- Identifies a pneumatic gripper on its front face.
- Seat in the housing: 30 x 12.5 overall with fully rounded ends, 0.5 deep, flat, anodised aluminium.
- It must not stand proud, since the front gets wiped and knocked.
- Surroundings: greasy hands, oil mist, -5 to 60 °C.
- Applied by hand after the air test; 1,000 a year.

Polyester film stands oil and 60 °C, and it comes self-adhesive, so nothing else has to hold it. It is cut on a steel-rule die.

The outline repeats the seat at 29.5 x 12, which leaves 0.25 mm all round for placing by hand. At 0.2 mm thick it lies about 0.3 mm below the housing's face, where wiping doesn't catch its edge. The rounded ends leave no corners to lift.

The model, in CadQuery:

```python
"""Label."""

import cadquery as cq

LABEL_SEAT_L = 30
LABEL_SEAT_H = 12.5
LABEL_ROOM = 0.5
LABEL_L, LABEL_H, LABEL_T = LABEL_SEAT_L - LABEL_ROOM, LABEL_SEAT_H - LABEL_ROOM, 0.2

label = cq.Workplane("XY").slot2D(LABEL_L, LABEL_H).extrude(LABEL_T)

result = label
```
